Two cheeks hold the pivot pin of each sprung wheel arm on a robot's base plate. This is the right-hand cheek. Datum: the pivot axis at the arm's centre plane; the plate's top face lies 12 mm below it.

- Pin: 10 mm, ground; it must not rattle.
- The arm with its bushes and play takes 25.2 mm to each side of the centre plane.
- Round the pivot the arm hangs to 1 mm above the plate. Behind it, its underside climbs to 28 mm above the plate at 42 mm back.
- Plate holes: 6.6 mm, 10 mm from the centre plane, 29 and 51 mm behind the axis.
- The plate ends 64 mm behind the axis and, beside the wheel, 46 mm from the centre plane.
- Load at the pin: 700 N up or down, 400 N fore and aft.
- 400 a year, two per robot.

With the plate ending 46 mm out, a foot turned outward would have about 17 mm left, tight for a bend and an M6 screw. I turn it inward, under the arm. There it can start only where the arm's underside has risen, so it runs from 18 to 62 mm behind the axis and the cheek reaches forward of it to the pin.

It is 4 mm S235, laser-cut and bent. An upward 700 N acts 17 mm beside the screws. Spread over the whole foot, less the two holes, that gives 700 × 17.2 / 82 mm³ = 147 MPa, against 235 at yield. But the pin also lies 29 mm ahead of the front screw, and the foot levers on its rear edge, 33 mm behind that screw. The front screw then has to hold 700 × 62 × 33 / (33² + 11²) = 1180 N, and its half of the foot, less the hole, sees 1180 × 17.2 / 41 mm³ = 495 MPa. So the foot alone would yield, at twice what S235 bears.

That is why the two feet under each arm share a clamping plate beneath their nuts: 8 mm S235, 38 mm wide and 44 mm long, with four 6.6 mm holes over those in the feet. It is a piece of its own, so I ask the base's designer for one per arm, with M6 × 25 screws to reach through it. No arm is to be fitted without it. The plate fits between the arm's flanges, which stand 40 mm apart, and clears the bend of each foot by 2 mm. Even with the whole moment it sees 1180 × 17.2 / 164 mm³ = 124 MPa, and the foot beyond its edge 1180 × 8.2 / 58.7 mm³ = 165 MPa. The joint still has to be load-tested.

The cheek's nose is 22 mm high round the pin and clears the plate by 1 mm. A 5 mm notch parts it from the bend, so the sheet doesn't tear there. The pin's hole is reamed after bending, because a cut hole would let the pin rattle. Powder coat protects the rest.

The part in build123d (millimetres):

```python
"""Right support. Its origin lies on the plate's top face, 12 mm below the pivot axis, in the arm's centre plane; +y points backward."""

from build123d import *

UP = (0, 0, 1)
LEFT = (1, 0, 0)
SIDES = (1, -1)
CLEAR = {3: 3.4, 4: 4.5, 5: 5.5, 6: 6.6, 8: 9, 10: 11}  # ISO 273 clearance holes


def four(x, y, about=(0, 0)):
    return [(about[0] + s * x, about[1] + t * y) for t in (-1, 1) for s in SIDES]


PLATE_Z = 44
PLATE_T = 4
PLATE_TOP = PLATE_Z + PLATE_T
ARM_W = 48
ARM_T = 4
ARM_NOSE = 11
PIVOT_Z = 60  # low and far ahead, so that driving and braking change the tyre's load little
PIN_D = 10
BUSH_T = 1
SUPPORT_W = ARM_W + 2 * (BUSH_T + 0.2 + ARM_T)
SUPPORT_FOOT, SUPPORT_SCREWS = (18, 62), four(10, 11, (0, 40))


def spot(x, y, z, way=UP):
    return Plane((x, y, z), z_dir=way).location


def shifted(line, by):
    """The open polyline that runs beside line, by to its left."""
    ways = [(Vector(b) - Vector(a)).normalized() for a, b in zip(line, line[1:])]
    lefts = [Vector(-w.Y, w.X) for w in (ways[0], *ways, ways[-1])]
    points = [Vector(p) + (a + b) * (by / (1 + a.dot(b))) for p, a, b in zip(line, lefts, lefts[1:])]
    return [(p.X, p.Y) for p in points]


def folded(line, t, radius=None):
    """The section of a sheet t thick that is bent along line, its middle; radius is the inside radius."""
    sides = shifted(line, t / 2), shifted(line, -t / 2)
    with BuildSketch() as section:
        Polygon(*sides[1], *sides[0][::-1], align=None)
        for k in range(1, len(line) - 1):
            turn = (Vector(line[k]) - Vector(line[k - 1])).cross(Vector(line[k + 1]) - Vector(line[k])).Z
            for side, more in zip(sides[:: 1 if turn > 0 else -1], (0, t)):
                fillet(section.vertices().sort_by_distance(side[k])[0], (radius or t) + more)
    return section.sketch


def make_left_support():
    high, (near, far), x = PIVOT_Z - PLATE_TOP, SUPPORT_FOOT, (SUPPORT_W - ARM_T) / 2
    low, top, heel, relief = high - ARM_NOSE, high + ARM_NOSE, 2 * ARM_T + 1, near - 5
    with BuildPart() as support:
        with BuildSketch(Plane.XZ.offset(-far)):
            add(folded([(1, ARM_T / 2), (x, ARM_T / 2), (x, heel + 1)], ARM_T))
        extrude(amount=far - near)
        with BuildSketch(Plane.YZ.offset(x)) as cheek:  # its nose reaches forward of its foot, to hold the pin
            Polygon((far, heel), (far, top), (-ARM_NOSE, top), (-ARM_NOSE, low), (relief, low), (relief, heel), align=None)
            fillet(cheek.vertices().filter_by(lambda v: v.X < 0 or v.Y > high), 8)
        extrude(amount=ARM_T / 2, both=True)
        with Locations(spot(0, 0, high, LEFT)):
            Hole(PIN_D / 2)
        with Locations(*SUPPORT_SCREWS):  # their nuts bear on an 8 mm clamping plate, a piece of its own across both feet
            Hole(CLEAR[6] / 2)
    return support.part


left = make_left_support()

with BuildPart() as right:
    add(left)
    mirror(about=Plane.YZ, mode=Mode.REPLACE)

result = right.part
```
